The fixed foot of a six-axis robot arm. Datum: the turning axis at floor level, x forward, z up.
- Stands on a 500 mm square plate with four M16 bolts on a 348 mm square. The rear may overhang.
- Carries the Ø175 hub of a reducer, its face at z = 216, by nine M12 screws on Ø142 put in from below. The hub brings 5,200 N m of tilting moment, 4,600 N down and 1,900 N m of torque.
- A Ø60 cable tube turns on the axis and ends at z = 200. The reducer's grease must not escape round it, and must be changeable in place.
- Seven cables, up to 13 mm thick, come from a connector box on a face at x = -268 and rise into the tube.
- A Ø24 stop post stands at x = -212, from z = 198 up. It is pushed sideways with 9 kN, 26 mm above that level.
- Also takes a floor plate from below (six M5 screws on Ø238), a guard ring on top of the drum (four M6 on Ø250), the connector box (six M5), an earth screw (M5), a zero plate in front (two M4), two M8 eye bolts, and a Ø6 gauge pin that finds the turning axis's zero.
- 400 a year.

The base must be stiff and hollow, and hold threads, so I cast it in ductile iron with a sand core and mill the seats. A drum 298 mm across at its foot carries the load, with walls of about 9 mm. The deck under the reducer is 22 mm thick, as the hub's pilot, a grease sump and the seal's bore are all cut into it. A drilled passage leads from the sump to a plug in the drum's side.

The foot is 416 mm wide and rests on four corner pads, so only these need to be flat. With the arm over a corner, the tilting moment pulls one anchor with 5,200 / 0.492 = 10.6 kN, which M16 holds easily.

A duct runs back to the box, with a 236 × 108 mm opening. The stop post sits in a socket 30 mm deep. A 14 mm rib ties the socket to both sides of the duct, so the blow doesn't bend the duct's thin roof.

CAD program (FreeCAD, mm):

```python
"""Base."""

import math
import FreeCAD as App
import Part
from FreeCAD import Vector

X, Z = Vector(1, 0, 0), Vector(0, 0, 1)


def sin(angle):
    return math.sin(math.radians(angle))


def cos(angle):
    return math.cos(math.radians(angle))


def tan(angle):
    return math.tan(math.radians(angle))


def polar(r, angle):
    return r * cos(angle), r * sin(angle)


def ring(d, count, start=0):
    return [polar(d / 2, start + 360 * k / count) for k in range(count)]


def corners(x, y):
    return [(x, y), (-x, y), (-x, -y), (x, -y)]


def rot(axis, angle):
    return App.Placement(Vector(0, 0, 0), App.Rotation(axis, angle))


OVER = rot(X, 180)


def level(z, x=0, y=0):
    """A frame that looks up."""
    return App.Placement(Vector(x, y, z), App.Rotation())


def ahead(x, y=0, z=0):
    """A frame that looks forward; its x and y are the base's y and z."""
    return App.Placement(Vector(x, y, z), App.Rotation(Vector(0, 1, 0), Vector(0, 0, 1), Vector(1, 0, 0), "ZXY"))


def spots(frame, points, turn=App.Placement()):
    return [frame * level(0, *point) * turn for point in points]


PITCH = {3: 0.5, 4: 0.7, 5: 0.8, 6: 1, 8: 1.25, 10: 1.5, 12: 1.75}
CLEAR = {3: 3.4, 4: 4.5, 5: 5.5, 6: 6.6, 8: 9, 10: 11, 12: 13.5}
SINK = {3: 6, 4: 8, 5: 9.5, 6: 11, 8: 14, 10: 17, 12: 20}


class Screws:
    """A set of screws. Each place lies on the tapped face and looks out of it; grip is what they clamp."""

    def __init__(self, d, length, grip, places, through=0):
        self.d = d
        self.length = length
        self.grip = grip
        self.places = places
        self.through = through  # the wall's thickness, where the thread runs right through it

    @property
    def thread(self):
        return self.through or math.ceil(self.length - self.grip + 1.5 * PITCH[self.d])

    @property
    def drilled(self):
        return self.through or self.thread + math.ceil(2.5 * PITCH[self.d])


DRAFT, STOCK = 1.2, 3  # of the sand castings
GASKET_GAP = 0.8
LEAD_IN, FIT = 0.5, 0.04  # chamfer of bores and spigots; play of a pilot on the diameter
DOWEL_TRAVEL = 1  # the reducer's dowel enters a radial slot, so that it clocks the hub and leaves the centring to the pilot
MASTER_D = 6
PLUG_PITCH = 1
PLUG_THREAD = 11
PLUG_D = 10

CARRIER_D = 175  # the reducer's carrier is the hub that the base holds
J1_SEAL = (60, 80, 8)
SEAL_PLAY = 0.3  # a seal's bore is this much deeper than the seal
FOOT_W, FOOT_R, FOOT_Z, PAD_H, PAD_W = 416, 52, 30, 8, 82
FOOT_PITCH, FOOT_HOLE, FOOT_SIDE, FOOT_DOWEL = 348, 18, 33, 12  # M16 anchor bolts, with a jacking hole beside each and two dowels in front
ANCHORS = corners(FOOT_PITCH / 2, FOOT_PITCH / 2)
DOWEL_HOLES = [(x - FOOT_SIDE, y) for x, y in ANCHORS if x > 0]
JACK_SCREWS = Screws(10, 0, 0, spots(level(FOOT_Z), [(x, y - math.copysign(FOOT_SIDE, y)) if x > 0 else (x + FOOT_SIDE, y) for x, y in ANCHORS]), FOOT_Z)
BASE_PARTING, BASE_R, BASE_Z, DUCT_Z = 22, 149, 220, 178
BASE_WALL, BASE_DECK, FLOOR_HOLE, FLOOR_D, FLOOR_T = 8, 22, 216, 256, 3
FLOOR_SEAT, FLOOR_Z = FLOOR_D + 4, PAD_H + 2  # milled, so that the gasket is squeezed evenly
REAR_X, REAR_T, REAR_W, REAR_Z = -268, 24, 308, 213  # the flange behind the duct
REAR_WINDOW, REAR_MID = (236, 108), 106
BOX_FLOOR = 6
BOX_MID = (REAR_Z + BASE_PARTING) / 2
REAR = ahead(REAR_X, 0, BOX_MID) * OVER  # looks to the rear
BASE_EARTH = (-129, 10)
TERMINAL_T, EARTH_WASHER_T = 1, 0.6
EYES = spots(level(REAR_Z), [(REAR_X + 10, y) for y in (-100, 100)])
STOP_R = 212
STOP_PAD = 20
STOP_BOSS_R = 27
STOP_H = 42
STOP_PIN = 24
STOP_SOCKET = 30
STOP_FLOOR = 18
STOP_RIB = 14
STOP = level(DUCT_Z + STOP_PAD, -STOP_R)
GUARD_FOOT = 8


def on_drum(angle, z, lean=DRAFT):
    """A frame on the drum's wall that looks out; its y is up."""
    return rot(Z, angle) * ahead(BASE_R - (z - BASE_PARTING) * tan(DRAFT), 0, z) * rot(X, -lean)


ZERO_PLATE = on_drum(0, 219)
ZERO_PLATE_T = 3
MASTER_AT, MASTER_BOSS = (166, 152), 20  # the gauge pin for the zero of J1, the turning axis, drops through the turning part above into a post on the base: radius and angle
J1_MASTER, J1_MASTER_DEPTH = level(BASE_Z, *polar(*MASTER_AT)), 15
PILOT_DEPTH = 4  # the carrier sits this deep in the base
J1_Z = BASE_Z - PILOT_DEPTH
J1_UNIT = level(J1_Z) * OVER
SUMP_D, SUMP_DEPTH, SUMP_HOLE, SUMP_HOLE_R, DRAIN_ANGLE, DRAIN_Z = 102, 2, 6, 47, 100, 208  # grease goes in or out under the reducer, inside its O-ring
SUMP_Z = J1_Z - SUMP_DEPTH
DRAIN_MOUTH, DRAIN_RECESS, SUMP_OUTLET = on_drum(DRAIN_ANGLE, DRAIN_Z, 0), (13, 10), level(SUMP_Z, *polar(SUMP_HOLE_R, DRAIN_ANGLE))
J1_DRAIN = DRAIN_MOUTH * level(-DRAIN_RECESS[1] - 1)
J1_DRAIN_L = round(math.hypot(J1_DRAIN.Base.x, J1_DRAIN.Base.y) - SUMP_HOLE_R)
J1_DOWEL, J1_DOWEL_D, J1_DOWEL_L = level(J1_Z) * rot(Z, 20) * level(0, 71), 10, 20
J1_CARRIER_SCREWS = Screws(12, 35, 16, spots(J1_UNIT, ring(142, 9)))
GUARD_SCREWS = Screws(6, 20, GUARD_FOOT, spots(level(BASE_Z), ring(250, 4, 45)))
DECK_SCREWS = Screws(8, 10, 0, spots(level(BASE_Z), ring(196, 3, 60)), BASE_DECK)  # plug the holes that the casting is clamped by
FLOOR_SCREWS = Screws(5, 10, FLOOR_T + GASKET_GAP, spots(level(FLOOR_Z), ring(238, 6), OVER))
BOX_SCREWS = Screws(5, 16, BOX_FLOOR + GASKET_GAP, spots(REAR, [*corners(136, 74), (0, -74), (0, 74)]))
BASE_EARTH_SCREW = Screws(5, 8, EARTH_WASHER_T + TERMINAL_T, spots(REAR, [BASE_EARTH], rot(Z, -90)))
ZERO_PLATE_SCREWS = Screws(4, 10, ZERO_PLATE_T, spots(ZERO_PLATE, [(0, -13), (0, -4)]))
STOP_SCREW = Screws(8, 80, STOP_SOCKET + STOP_H - 8.5, [STOP * level(-STOP_SOCKET)], STOP_FLOOR)
EYE_BOLTS = Screws(8, 13, 0, EYES)
TUBE_D = J1_SEAL[0]


def bore(places, d, depth, lead=0):
    """A round hole from each place down; lead chamfers its mouth."""
    holes = []
    for place in places:
        holes.append(Part.makeCylinder(d / 2, depth, Vector(0, 0, -depth)).transformed(place.toMatrix()))
        if lead:
            holes.append(Part.makeCone(d / 2, d / 2 + lead, lead, Vector(0, 0, -lead)).transformed(place.toMatrix()))
    return holes


def lifted(places, height):
    return [place * level(height) for place in places]


def tap(screws, proud=0):
    """The tapped holes of a set of screws; proud is what stands above their places."""
    run_out = 1 if screws.through else 0
    holes = bore(lifted(screws.places, proud), screws.d, screws.thread + proud + run_out)
    if not screws.through:
        holes += bore(screws.places, screws.d - PITCH[screws.d], screws.drilled)
    return holes


def drill(screws, sunk=0):
    """The clearance holes of a set of screws, with counterbores that reach so far above the heads' seats."""
    holes = bore(lifted(screws.places, screws.grip + 0.5), CLEAR[screws.d], screws.grip + 1)
    if sunk:
        holes += bore(lifted(screws.places, screws.grip + sunk), SINK[screws.d], sunk)
    return holes


def ream(places, d, depth, proud=0):
    """Blind reamed holes; the drill goes a little deeper."""
    return bore(lifted(places, proud), d, depth + proud) + bore(places, d - 0.2, depth + 1)


def port(places, length, d=PLUG_D):
    """A grease plug's thread, and the drilled passage behind it."""
    return bore(lifted(places, 0.5), d, PLUG_THREAD + 0.5) + bore(places, d - PLUG_PITCH, length)


def drill_point(place, d, depth):
    tip = 0.31 * d
    return [Part.makeCone(0, d / 2, tip, Vector(0, 0, -depth - tip)).transformed(place.toMatrix())]


def band(circles, inset=0, z=0):
    """The outline stretched round circles (x, y, r), which are listed anticlockwise."""
    rounds = [(Vector(x, y, z), r - inset) for x, y, r in circles]
    pairs = list(zip(rounds, rounds[1:] + rounds[:1]))
    ways = [math.degrees(math.atan2((b - a).y, (b - a).x) - math.acos((p - q) / (b - a).Length)) for (a, p), (b, q) in pairs]
    edges = []
    for k, ((a, p), (b, q)) in enumerate(pairs):
        start, end = ways[k - 1], ways[k - 1] + (ways[k] - ways[k - 1]) % 360
        edges.append(Part.Arc(*(a + Vector(*polar(p, angle), 0) for angle in (start, (start + end) / 2, end))).toShape())
        edges.append(Part.makeLine(a + Vector(*polar(p, end), 0), b + Vector(*polar(q, end), 0)))
    return Part.Wire(edges)


def slab(width, height, r, x=0, y=0):
    return [(x + u, y + v, r) for u, v in corners(width / 2 - r, height / 2 - r)]


def disc(r, x=0, y=0):
    return [(x, y, r)]


def rounded(solid, z, r):
    """Rounds the edges of the end at height z."""
    return solid.makeFillet(r, [e for e in solid.Edges if all(abs(v.Z - z) < 1e-5 for v in e.Vertexes)])


def drawn(circles, frame, length, draft=DRAFT, edge=0):
    """An outline carried along a frame's z and narrowed by the draft; edge rounds its far end."""
    inset = abs(length) * tan(draft)
    if len(circles) == 1:
        x, y, r = circles[0]
        solid = Part.makeCone(r, r - inset, abs(length), Vector(x, y, 0), Vector(0, 0, math.copysign(1, length)))
    elif draft:
        solid = Part.makeLoft([band(circles), band(circles, inset, length)], True, True)
    else:
        solid = Part.Face(band(circles)).extrude(Vector(0, 0, length))
    if edge:
        solid = rounded(solid, length, edge)
    return solid.transformed(frame.toMatrix())


def duct_outline(inset, rear, z):
    r = BASE_R - inset
    right, left = Vector(0, -r, z), Vector(0, r, z)
    rear_left, rear_right = Vector(rear, r, z), Vector(rear, -r, z)
    return Part.Wire([
        Part.Arc(right, Vector(r, 0, z), left).toShape(),
        Part.makeLine(left, rear_left),
        Part.makeLine(rear_left, rear_right),
        Part.makeLine(rear_right, right),
    ])


def base_skin():
    """The outside of the base as cast."""
    skin = drawn(slab(FOOT_W, FOOT_W, FOOT_R), level(BASE_PARTING), FOOT_Z - BASE_PARTING, edge=3)
    skin = skin.fuse(drawn(slab(FOOT_W, FOOT_W, FOOT_R), level(BASE_PARTING), -BASE_PARTING - STOCK))
    for size in ((FOOT_W - 2 * PAD_W, 2 * FOOT_W), (2 * FOOT_W, FOOT_W - 2 * PAD_W)):  # the foot stands on its four corners
        skin = skin.cut(drawn(slab(*size, 5), level(-STOCK), PAD_H + STOCK, 5))
    lean = (REAR_Z - BASE_PARTING) * tan(DRAFT) + 2
    for piece in (
        drawn(slab(-REAR_X - 5, 2 * BASE_R - 4, 5, (REAR_X + 5) / 2), level(BASE_PARTING), DUCT_Z - BASE_PARTING),
        drawn(disc(BASE_R), level(BASE_PARTING) * rot(Z, 180), BASE_Z + STOCK - BASE_PARTING),
        drawn(slab(REAR_T + lean, REAR_W, 8, REAR_X + (REAR_T - lean) / 2), level(BASE_PARTING), REAR_Z + STOCK - BASE_PARTING),
        drawn(disc(STOP_BOSS_R, -STOP_R), level(DUCT_Z), STOP_PAD + STOCK, 3),
        drawn(lug(polar(*MASTER_AT), polar(-30, MASTER_AT[1]), MASTER_BOSS / 2 + 1), level(DUCT_Z), BASE_Z + STOCK - DUCT_Z),
    ):
        skin = skin.fuse(piece).removeSplitter()
    return skin


def base_room():
    """The hollow of drum and duct, with its openings below, above and behind."""
    top = DUCT_Z - BASE_WALL
    inset = (top - FOOT_Z) * tan(DRAFT)
    low = duct_outline(BASE_WALL + 1, REAR_X + REAR_T, FOOT_Z)
    high = duct_outline(BASE_WALL + 1 + inset, REAR_X + REAR_T + inset, top)
    room = rounded(Part.makeLoft([low, high], True, True), top, 6)
    room = room.fuse(drawn(disc(BASE_R - BASE_WALL - 3), level(DUCT_Z - 30), BASE_Z - BASE_DECK - DUCT_Z + 30, edge=6))
    for outline in (disc(STOP_BOSS_R - 5, -STOP_R), slab(STOP_RIB, 2 * BASE_R, 2, -STOP_R)):
        room = room.cut(drawn(outline, level(DUCT_Z), STOP_PAD - STOP_SOCKET - STOP_FLOOR, 3))
    for opening in (
        drawn(disc(FLOOR_HOLE / 2), level(FOOT_Z + 1), PAD_H - FOOT_Z - 1),
        drawn(disc(TUBE_D / 2 + 3), level(BASE_Z - BASE_DECK - 1), BASE_DECK + STOCK + 1),
        drawn(slab(*REAR_WINDOW, 12), ahead(REAR_X + REAR_T + 8, 0, REAR_MID), -REAR_T - 24, 0),
    ):
        room = room.fuse(opening)
    return room.removeSplitter()


def lug(at, towards, r):
    """The outline of a post that is tied to the nearest wall."""
    return [(*at, r), (at[0] + towards[0], at[1] + towards[1], r)]


base = base_skin().cut(base_room())
base = base.common(Part.makeBox(600, 600, BASE_Z, Vector(REAR_X, -300, 0)))

cuts = [Part.makeBox(2 * REAR_T + 4, REAR_W, 2 * STOCK, Vector(REAR_X - REAR_T - 2, -REAR_W / 2, REAR_Z))]
cuts += bore(lifted([STOP], 2 * STOCK), 2 * STOP_BOSS_R + 2, 2 * STOCK)
cuts += bore([STOP], STOP_PIN, STOP_SOCKET, LEAD_IN)
cuts += bore([level(BASE_Z)], CARRIER_D + FIT, PILOT_DEPTH, LEAD_IN)
cuts += bore([level(J1_Z)], SUMP_D, SUMP_DEPTH)
cuts += bore([level(SUMP_Z)], J1_SEAL[1], J1_SEAL[2] + SEAL_PLAY, LEAD_IN)
cuts += bore([SUMP_OUTLET], SUMP_HOLE, SUMP_Z - DRAIN_Z)
cuts += bore(lifted([DRAIN_MOUTH], 0.5), DRAIN_RECESS[0], DRAIN_RECESS[1] + 0.5)
cuts += drill_point(DRAIN_MOUTH, *DRAIN_RECESS)
cuts += port([J1_DRAIN], J1_DRAIN_L)
cuts += drill_point(J1_DRAIN, PLUG_D - PLUG_PITCH, J1_DRAIN_L)
dowel_slot = [(x, 0, (J1_DOWEL_D + FIT) / 2) for x in (DOWEL_TRAVEL / 2, -DOWEL_TRAVEL / 2)]
cuts.append(drawn(dowel_slot, J1_DOWEL, -(J1_DOWEL_L / 2 + 0.5), 0))
cuts += ream([J1_MASTER], MASTER_D, J1_MASTER_DEPTH)
cuts += bore([level(PAD_H) * OVER], FLOOR_SEAT, FLOOR_Z - PAD_H)
cuts += drill(J1_CARRIER_SCREWS, sunk=4)
cuts += bore(spots(level(FOOT_Z), ANCHORS), FOOT_HOLE, FOOT_Z)
cuts += bore(spots(level(FOOT_Z), DOWEL_HOLES), FOOT_DOWEL, FOOT_Z)
for screws in (JACK_SCREWS, DECK_SCREWS, GUARD_SCREWS, FLOOR_SCREWS, BOX_SCREWS, BASE_EARTH_SCREW, STOP_SCREW, EYE_BOLTS):
    cuts += tap(screws)
cuts += tap(ZERO_PLATE_SCREWS, proud=1)

for tool in cuts:
    base = base.cut(tool)

result = base.removeSplitter()
Part.show(result)
```
